- Covers the turning power take-off shaft of a 1:16 baler model, as on the full-size machine. It must go on from above after the shaft is in.
- Datum: the shaft's axis above a support post. "Behind" is toward the baler.
- Shaft: 3.6 mm across.
- Post: 3.7 mm wide, top 2.0 mm under the axis, with a 2 mm cross hole 4.5 mm under the axis. A bracket round the post begins 8 mm under the axis.
- Behind: a solid joint sweeps a 5.9 mm circle from 45 to 52 mm, tapering to the shaft at 39.5 mm. A 9.2 mm flange begins at 52.5 mm.
- Ahead: a swivelling joint swings back to 15.3 mm from the datum.
- Load: a 10 N finger anywhere, including the far end.
- Dry rooms, no oil. Yearly need: 10,000.

A channel open at the bottom drops over the shaft, so that is the main shape. It is 63.5 mm long, from 15 mm ahead of the post to 48.5 mm behind it, and stays clear of both joints. Die-cast zinc, painted, gives stiff thin walls: about 1 mm at the rear, 1.5 to 2.1 mm further forward, stepped outside like a real shield.

The channel is 6 mm wide, and its roof is 3.3 mm above the axis. Over the rear joint that leaves 0.35 mm, enough for paint. The side walls slope away there to open the joint further.

At the post, two legs 2 mm thick straddle it and take a 2 mm pin through both. One pin alone would let the long rear end rock under a finger. So two ribs, 35 mm behind and 11 mm ahead, ride on the shaft with 0.1 mm of radial play.

With 10 N at the rear end, the thin section sees 280 N mm at its first step, about 13 MPa.

The model, in CadQuery:

```python
"""PTO shield. x runs back along the shaft's axis and z up from it; the brief's datum is at x = SUPPORT, which is -99.5 mm."""

from math import cos, radians, tan
import cadquery as cq

DRAFT = 1
SLOPE = tan(radians(DRAFT))
PIN = 2
PLAY = 0.2
CRANK = (-45.6, 17.2)
PTO_RISE = 3
PTO_D = 3.6
SUPPORT_X = -145
SUPPORT_PIN_Z = -4.5


def outline(*corners):
    """A polygon."""
    return cq.Sketch().polygon([*corners, corners[0]])


def pad(sketch, start, end):
    """Extrudes a (y, z) sketch along X."""
    return cq.Workplane("YZ", origin=(start, 0, 0)).placeSketch(sketch).extrude(end - start)


def rib(sketch, start, end, parting):
    """A pad that lies across the die's pull: its two ends lean in from the parting."""
    lean = 0.4 * (end - start)
    reach = abs(lean) / SLOPE
    wedge = (
        cq.Workplane("XZ", origin=(0, 0, parting))
        .polyline([(start, 0), (start + lean, -reach), (end - lean, -reach), (end, 0), (end - lean, reach), (start + lean, reach)])
        .close()
        .extrude(200, both=True)
    )
    return pad(sketch, start, end).intersect(wedge)


SKIRT, SHIELD_ROOF, SHIELD_END = -2.6, 3.3, -114.5
SUPPORT = (SUPPORT_X - CRANK[0]) / cos(radians(PTO_RISE))


def arch(half=3, top=SHIELD_ROOF, r=1.6):
    """A section of the shield; with no sizes, its inside."""
    return outline((-half, SKIRT), (half, SKIRT), (half - 0.12, top), (0.12 - half, top)).vertices(">Y").fillet(r)


SADDLE_HALF = 4

part = cq.Workplane("XY")
for section, start, end in [
    (arch(4, 4.4, 0.8), -51, -80),
    (arch(4.5, 5, 0.9), -79, -106),
    (arch(4.9, 5.4, 1), SUPPORT - 3.5, SUPPORT - 5),
    (arch(4.8, 5.2, 4), -105, SHIELD_END),
]:
    part = part.union(rib(section, start, end, SKIRT))
for x, top in [(-55, 4.4), (-82, 5)]:  # rivets
    part = part.union(cq.Workplane("XY", origin=(x, 0, top - 0.2)).circle(1.1 / 2).extrude(0.5))
part = part.cut(pad(arch(), -50, SHIELD_END))

shield_relief = (
    cq.Workplane("XZ")
    .polyline([(-60, SKIRT), (-50, SKIRT), (-50, SHIELD_ROOF), (-52, SHIELD_ROOF)])
    .close()
    .extrude(5, both=True)
)
part = part.cut(shield_relief)

r = (PTO_D + PLAY) / 2
throat = pad(
    outline((-r - 0.1, -7), (r + 0.1, -7), (r, r), (-r, r)).vertices(">Y").fillet(r - 0.05),
    -50,
    SHIELD_END,
)
for x in (-64, -110):  # ribs that ride on the shaft
    section = outline((-3.5, SKIRT), (3.5, SKIRT), (3.5, 3.6), (-3.5, 3.6))
    part = part.union(rib(section, x, x - 1.5, 3.6).cut(throat))

saddle = outline(  # pinned to the support
    (-SADDLE_HALF, SUPPORT_PIN_Z - 2.2),
    (SADDLE_HALF, SUPPORT_PIN_Z - 2.2),
    (SADDLE_HALF, SKIRT),
    (3.5, SKIRT),
    (3.5, 3.6),
    (-3.5, 3.6),
    (-3.5, SKIRT),
    (-SADDLE_HALF, SKIRT),
)
part = part.union(rib(saddle, SUPPORT - 2.5, SUPPORT + 2.5, 3.6).cut(throat))
pin_hole = (
    cq.Workplane("XZ", origin=(SUPPORT, 0, SUPPORT_PIN_Z))
    .circle(PIN / 2)
    .extrude(SADDLE_HALF + 0.5, both=True)
)
part = part.cut(pin_hole)

result = part
```
